An 11 kg robotic mower meets trees at 0.49 m/s, and this part must feel the hit and slide back 12 mm. Positions are from the drive axle, ground and centreline. Two fixed guide spigots, 14 mm long fore and aft and 8 mm wide, stand 410 mm ahead at ±80 mm; between the faces above and below them there is 3.6 mm, from 118.7 to 122.3 mm high. The tub's front is 383 mm ahead and its floor's underside 112 mm high.

Two 9 mm springs at ±20 mm and two buffers, 16 × 16 × 22 mm, at ±46 mm push against the tub, all centred 120.5 mm high. The springs, 34 mm long as fitted, end on bosses of the tub 385 mm ahead. Hall sensors above the tub floor, 372 mm ahead at ±58 mm, read 10 × 5 mm magnets. Side skirts begin 363 mm ahead. Low hits must not jam it. Yearly need: 20,000.

It takes about 1.3 J many times a day in the open, so I mould it in ASA: tough, weatherproof and made in one piece with its guides.

It is a U with 3 mm walls round the nose. The face leans out toward its lower edge, so a low obstacle touches there first. A 3 mm deck on top runs in the 3.6 mm guide gap. Its slots are 26 × 8.8 mm, which is the 14 mm spigot plus 12 mm of travel, and the slot ends are the stops.

A low hit tries to tip the deck. Two arms therefore reach back under the tub's floor with 0.3 mm of clearance and hold the bumper level. Cups beside the arms carry the magnets 10 mm ahead of their sensors, so the stroke brings them together.

Upright seats back the buffers. Each spring slips over a flat tongue of the deck and bears on the deck's edge on both sides of it. The buffers start about 3 mm off the tub, so a light touch meets only the springs. The visible ends stop short of the skirts even at full travel, and stepped-in tails run behind them to hide the gap.

The model, in CadQuery:

```python
"""Bumper."""

import math
import cadquery as cq

WALL = 3
FINE_DRAFT = 0.6  # degrees on bosses, ribs and bores
SIDES = (-1, 1)
BUMPER_Z, BUMPER_NOSE, BUMPER_HALF, BUMPER_R, BUMPER_END = (69, 122), -450, 180, 54, -377
BUMPER_DRAFT, BUMPER_TRAVEL, BUMPER_DECK_X, TAIL, TAIL_STEP = 4, 12, -397.5, 20, 6.5
BUMPER_POST, SPIGOT = (-410, 80), (14, 8)
BUMPER_SPRING_Y, BUMPER_SPRING_X = 20, (-419, -385)
BUFFER_X = -408
BUFFER_Y = 46
BUFFER_W = 16
BUMPER_MAGNET = (-382, 58)
BUMPER_MAGNET_SIZE = (10, 5)
ARM_Y, ARM_END, ARM_TOP = 65.5, -342, 111.7  # two arms slide under the tub's floor, so that a low hit can't cock the bumper


def slope(degrees):
    return math.tan(math.radians(degrees))


def both(x, y):
    """A point on the left and on the right."""
    return [(x, s * y) for s in SIDES]


def pad(size, z0, z1, points, draft=0):
    """Rectangles about their centres, drawn in toward z1."""
    return cq.Workplane("XY", origin=(0, 0, z0)).pushPoints(points).rect(*size).extrude(z1 - z0, taper=draft)


def across(points):
    """A side view of (x, z) points, drawn across the mower."""
    return cq.Workplane("XZ").polyline(points).close().extrude(300, both=True)


def bumper_skin(wall=0.0, top=0.0):
    """Leans out toward its lower edge, more at the nose than at the sides."""
    wires = []
    r, end = BUMPER_R - wall, -300 + wall
    for z in (BUMPER_Z[0] - 2 * bool(wall), BUMPER_Z[1] - top):
        down = BUMPER_Z[1] - z
        nose, half = BUMPER_NOSE + wall - down * slope(BUMPER_DRAFT), BUMPER_HALF - wall + down * slope(1.5)
        wires.append(
            cq.Workplane("XY", origin=(0, 0, z))
            .moveTo(nose + r, -half)
            .lineTo(end, -half)
            .lineTo(end, half)
            .lineTo(nose + r, half)
            .tangentArcPoint((-r, -r))
            .lineTo(nose, -half + r)
            .tangentArcPoint((r, -r))
            .close()
            .val()
        )
    return cq.Workplane(obj=cq.Solid.makeLoft(wires, True))


def before(x):
    """All that lies ahead of an end face of the bumper, which has its upper edge at x."""
    low, top = BUMPER_Z
    return across([(-500, top + 3), (-500, low - 3), (x + 2, low - 3), (x, top + 3)])


def bumper_form(wall=0.0):
    """The bumper as one solid, less a wall; at each end it steps in and runs on behind the skirt."""
    front = bumper_skin(wall, wall).intersect(before(BUMPER_END - wall))
    return front.union(bumper_skin(wall + TAIL_STEP, wall).intersect(before(BUMPER_END + TAIL)))


top, deck, spring_x = BUMPER_Z[1], BUMPER_POST[1] + 18, BUMPER_SPRING_X[0]
inner = [(BUMPER_DECK_X, -deck), (BUMPER_DECK_X, deck), (-430, deck + 20), (-395, BUMPER_HALF - 16), (-290, BUMPER_HALF - 13)]
inner = inner + [(x, -y) for x, y in inner[:1:-1]]
(d, high), edge, middle = BUMPER_MAGNET_SIZE, BUMPER_DECK_X, top - WALL / 2
arm = [(-460, top - 1), (-460, 104), (edge, 90), (ARM_END - 0.3, 104), (ARM_END, ARM_TOP), (edge + 0.4, ARM_TOP), (edge, top - WALL), (edge - 2, top - 1)]

opening = cq.Workplane("XY", origin=(0, 0, top - 4)).polyline(inner).close().extrude(5)
for x, r in ((BUMPER_DECK_X, 6), (-430, 14), (-395, 30)):
    opening = opening.edges("|Z").filter(lambda e: abs(e.Center().x - x) < 0.01).fillet(r)

tail = (
    bumper_skin(TAIL_STEP)
    .intersect(before(BUMPER_END + TAIL))
    .intersect(cq.Workplane("XY").box(400, 400, top - BUMPER_Z[0], centered=False).translate((-400, -200, BUMPER_Z[0])))
)
bumper = (
    bumper_skin()
    .faces(">Z")
    .edges("not >X")
    .fillet(1.5)
    .intersect(before(BUMPER_END))
    .union(tail)
    .cut(bumper_form(WALL))
    .cut(opening)
)

# slots with room for one corner to give alone, seats for springs and buffers, and the arms with their magnets' cups
slot = (SPIGOT[0] + BUMPER_TRAVEL, SPIGOT[1] + 0.8)
slots = pad(slot, top - 4, top + 1, both(BUMPER_POST[0] - BUMPER_TRAVEL / 2, BUMPER_POST[1]))
bumper = bumper.cut(slots.edges("|Z").fillet(slot[1] / 2 - 0.3))
bumper = bumper.cut(pad((40, 11), top - 4, top + 1, both(spring_x + 20, BUMPER_SPRING_Y)))
bumper = bumper.union(pad((14, 5.6), top - WALL, top, both(spring_x, BUMPER_SPRING_Y)).edges("|Z").fillet(1.5))
bumper = bumper.cut(pad((30, BUFFER_W + 4), top - 4, top + 1, both(BUFFER_X + 14, BUFFER_Y)))
for way in SIDES:
    bumper = bumper.union(
        pad((WALL, BUFFER_W + 2), middle, middle + way * (BUFFER_W / 2 + 1), both(BUFFER_X - WALL / 2, BUFFER_Y), FINE_DRAFT)
    )
for s in SIDES:
    rib = pad((200, 2.8), top - 1, 85, [(-400, s * ARM_Y)], FINE_DRAFT)
    bumper = bumper.union(across(arm).intersect(rib).intersect(bumper_skin(WALL / 2)))

cup_r, cup_high = d / 2 + 2.4, high + 2.2
seat_r, seat_z, lead = (d + 0.15) / 2, ARM_TOP - high - 0.2, 0.3
seat = (
    cq.Workplane("XZ")
    .polyline([(0, ARM_TOP), (seat_r + lead, ARM_TOP), (seat_r, ARM_TOP - lead), (seat_r, seat_z), (0, seat_z)])
    .close()
    .revolve(360, (0, 0, 0), (0, 1, 0))
)
for x, y in both(*BUMPER_MAGNET):
    cup = cq.Solid.makeCone(
        cup_r, cup_r - cup_high * slope(FINE_DRAFT), cup_high, cq.Vector(x, y, ARM_TOP), cq.Vector(0, 0, -1)
    )
    bumper = bumper.union(cq.Workplane(obj=cup)).cut(seat.translate((x, y, 0)))

result = bumper
```
